- Role: the undriven side of a robot wrist's tilt axis. It carries the wrist in one cheek of the fork and lets the cables through along the axis.
- Datum: the cheek's outer face; plus is inward.
- Cheek (aluminium): 8 mm thick, with a 56 H7 bore and four M5 threads on a 72 mm circle.
- Bearing: 50 × 65 × 7 mm, tight in the wrist body, from +10 to +17 mm. Its inner ring must be free to slide, since the drive in the other cheek fixes the wrist sideways.
- Radial load: 1.8 kN at worst, swinging by ±145°.
- Cables and an air hose enter from outside and bend sharply.
- Their clip sits on a hexagon standoff, 8 mm across flats, which is screwed to the wrist after the stub is in. It stands out through the stub, 14.5 mm off the axis, and swings with the wrist.
- Fitted from outside with the wrist already in place. Covered, dry.
- 150 a year.

Fitting from outside means a flange on the cheek and a spigot through it. The flange is 84 × 5 mm. A 55.97 mm pilot fills the cheek's bore and a 49.98 mm seat carries the bearing ring, which slides on it. The pilot's shoulder ends at +9 mm, 1 mm short of the ring, so the stub never pushes the wrist sideways. The seat runs on 1 mm past the ring.

A sliding ring would soon wear aluminium, so the stub is C45. It is all round, and turning gives every fit in one go.

The load hardly matters: 1.8 kN acts only about 5 mm from the pilot and bends the 4 mm wall by less than 2 MPa. The bore can therefore be 42 mm, which the cables and their standoff need: the standoff's corners swing up to 19.1 mm from the axis, and so clear the bore by 1.9 mm. Its outer mouth has a 6 mm radius, so that they bend over a curve. That mouth is 54 mm wide and still leaves about 4 mm to the screw heads.

CAD program (build123d, mm):

```python
"""Wrist stub. z = 0 is the flange's outer face, 5 mm outside the cheek's outer face; z runs inward."""

import math
from collections import namedtuple
from build123d import *

LEAD_IN = 0.5  # chamfer of seats and spigots
BREAK_RUNOUT = 0.5
RING_LEAD_IN, RING_LEAD_ANGLE = 2, 30  # length and slope of the ramp in a seat that an O-ring enters
SLIP = 0.02
CHEEK_FLOOR = 62
WRIST_RIGHT = -52
J5_BEARING = (50, 65, 7)
G18, G38 = 9.73, 16.66  # G1/8 and G3/8
PITCH = {3: 0.5, 4: 0.7, 5: 0.8, 6: 1, 8: 1.25, 10: 1.5, 12: 1.75, 14: 1, 16: 2, 25: 1.5, 32: 1.5, G18: 0.907, G38: 1.337}
CLEAR = {3: 3.4, 4: 4.5, 5: 5.5, 6: 6.6, 8: 9, 10: 11, 12: 13.5, 16: 18}
X, Y, Z, ORIGIN = Vector(1, 0, 0), Vector(0, 1, 0), Vector(0, 0, 1), Vector(0, 0, 0)
ADD = Mode.ADD
CUT = Mode.SUBTRACT
Pocket = namedtuple("Pocket", "name floor outline height cored island fit ramp", defaults=(None, None, False, False))  # milled from its floor upward; fit: H7; ramp: for an O-ring
Holes = namedtuple("Holes", "name points way d depth kind through", defaults=("drill", False))  # kind: drill (140 degree point), twist (118), flat, sink, ream or tap
Undercut = namedtuple("Undercut", "name floor bore d width")  # the back of an inner flange, faced through its bore
Break = namedtuple("Break", "name floor edge size")  # a chamfer along a line or arc on the face "floor", with the metal on its left
Turned = namedtuple("Turned", "outside inside grooves taper bell", defaults=((), 0, 0))


def plane(origin, way, x=None):
    way = Vector(way)
    return Plane(origin=Vector(origin), x_dir=x or (Y if abs(way.X) > 0.9 and abs(way.Y) < 1e-9 else X - way * way.X), z_dir=way)


def polar(r, angle):
    return r * math.cos(math.radians(angle)), r * math.sin(math.radians(angle))


def spots(on, points):
    return [on.from_local_coords((*p, 0)) for p in points]


def ring(centre, way, circle, count, start=0):
    return spots(plane(centre, way), [polar(circle / 2, start + 360 * k / count) for k in range(count)])


def circle(d, at=(0, 0)):
    with BuildSketch() as sketch, Locations(at):
        Circle(d / 2)
    return sketch.face()


def outline(points):
    """A polygon of (x, y) or (x, y, corner radius)."""
    if sum(a[0] * b[1] - a[1] * b[0] for a, b in zip(points, [*points[1:], points[0]])) < 0:
        points = points[::-1]
    with BuildSketch() as sketch:
        Polygon(*[p[:2] for p in points], align=None)
        for x, y, r in (p for p in points if len(p) == 3):
            fillet(sketch.vertices().sort_by_distance((x, y, 0))[0], r)
    return sketch.face()


def prism(on, sketch, height, mode=ADD, taper=0):
    if taper:
        face = on * sketch
        way = on.z_dir * height
        add(Solid.extrude_taper(face if face.normal_at().dot(way) > 0 else -face, way, taper), mode=mode)
    else:
        extrude(on * sketch, amount=height, dir=on.z_dir, mode=mode)


def rod(origin, way, d, length, mode=ADD):
    add(Solid.make_cylinder(d / 2, length, plane(origin, way)), mode=mode)


def spun(points, origin=ORIGIN, way=Z, mode=ADD):
    """Revolves the section (radius, height[, corner radius]) about an axis."""
    revolve(plane(origin, way).location * (Plane.XZ * outline(points)), Axis(origin, way), mode=mode)


def mouth(cut):
    """Length of a seat's lead-in, and its angle to the axis."""
    return (RING_LEAD_IN, RING_LEAD_ANGLE) if cut.ramp else (LEAD_IN, 45)


def drill_size(holes):
    if holes.kind == "ream":
        return round(holes.d - 0.3, 1)
    return round((holes.d - (PITCH[holes.d] if holes.kind == "tap" else 0)) * 20) / 20


def sink_d(holes):
    return round(2.07 * holes.d, 1)


def drilled_depth(holes):
    """To the end of the full diameter: a blind tap or reamer needs room under it."""
    return holes.depth + (0 if holes.through else {"tap": 3 * PITCH.get(holes.d, 0), "ream": 2}.get(holes.kind, 0))


def machine(cuts):
    """Takes pockets, seats, holes and chamfers out of the part that is being built."""
    for cut in cuts:
        if isinstance(cut, Undercut):
            prism(cut.floor, circle(cut.d), -cut.width, CUT)
            continue
        if isinstance(cut, Break):
            edge, depth = cut.floor * cut.edge, cut.size + BREAK_RUNOUT
            vee = Plane(edge @ 0, (edge % 0).cross(cut.floor.z_dir), -(edge % 0)) * outline([(BREAK_RUNOUT + k * 2 * depth, depth if k else -depth) for k in (-1, 0, 1)])
            add(Solid.extrude(vee, edge @ 1 - edge @ 0) if edge.geom_type == GeomType.LINE else
                Solid.revolve(vee, round(math.degrees(edge.length / edge.radius)), Axis(edge.arc_center, cut.floor.z_dir)), mode=CUT)
            continue
        if isinstance(cut, Pocket):
            prism(cut.floor, Face(cut.outline.outer_wire(), [cut.island.outer_wire()]) if cut.island else cut.outline, cut.height, CUT)
            if cut.fit and not cut.island:
                r, (length, angle) = cut.outline.edge().radius, mouth(cut)
                add(Solid.make_cone(r, r + length * math.tan(math.radians(angle)), length, cut.floor.offset(cut.height - length)), mode=CUT)
            continue
        r, deep = drill_size(cut) / 2, drilled_depth(cut)
        section = [(0, 0), (cut.d / 2, 0), (cut.d / 2, -cut.depth)]
        if cut.kind == "sink":  # ISO 10642
            section = [(0, 1), (sink_d(cut) / 2 + 1, 1), (r, r - sink_d(cut) / 2), (r, -cut.depth)]
        if cut.through or cut.kind == "flat":
            section += [(0, -cut.depth)]
        else:
            section = (section + [(r, -cut.depth)] if cut.kind in ("tap", "ream") else section[:2]) + [(r, -deep), (0, -deep - r * math.tan(math.radians(31 if cut.kind == "twist" else 20)))]
        hole = Solid.revolve(Plane.XZ * outline(section), 360, Axis.Z)
        add([plane(p, cut.way).location * hole for p in cut.points], mode=CUT)


def table(*cuts):
    return {cut.name: cut for cut in cuts}


def stepped(steps, side):
    """(radius, z) along the outside (side 1) or the bore (side -1) of a turned piece, with a lead-in at each edge."""
    points, z, last, edge = [], 0, None, 0.5
    for k, (d, end) in enumerate(steps):
        r, after = d / 2, steps[k + 1][0] / 2 if k + 1 < len(steps) else None
        points += [(r - side * edge, z), (r, z + edge)] if last is None or side * (r - last) > edge else [(r, z + (abs(r - last) < 0.1))]
        points += [(r, end - edge), (r - side * edge, end)] if after is None or side * (r - after) > edge else [(r, end)]
        z, last = end, r
    return points


def profile(piece):
    """The outside and the bore, with the 20 degree lead-in of DIN 3760 and the bell mouth."""
    outside, inside = stepped(piece.outside, 1), stepped(piece.inside, -1)
    if piece.taper:
        r, top = outside[-2][0], outside[-1][1]
        outside[-2:] = [(r, top - round(piece.taper / math.tan(math.radians(20)), 1)), (r - piece.taper, top)]
    if piece.bell:
        inside[:2] = [(inside[1][0] + piece.bell, 0), (inside[1][0], piece.bell)]
    return outside, inside


def turn(piece):
    outside, inside = profile(piece)
    if piece.bell:
        inside[:2] = [(inside[1][0], 0, piece.bell)]
    spun(outside + inside[::-1])
    for z, width, d in piece.grooves:
        rod(Z * (z - width / 2), Z, d, width, CUT)


STUB_SHOULDER = 5 + CHEEK_FLOOR + WRIST_RIGHT - 1  # stands off the inner ring, which floats
STUB = Turned([(84, 5), (55.97, STUB_SHOULDER), (J5_BEARING[0] - SLIP, STUB_SHOULDER + J5_BEARING[2] + 2)], [(42, STUB_SHOULDER + J5_BEARING[2] + 2)], bell=6)
STUB_CIRCLE = 72
STUB_CUTS = table(Holes("screws", ring(ORIGIN, -Z, STUB_CIRCLE, 4, 45), -Z, CLEAR[5], 5, through=True))
piece = STUB
cuts = STUB_CUTS

with BuildPart() as part:
    turn(piece)
    machine(cuts.values() if cuts else ())

result = part.part
```
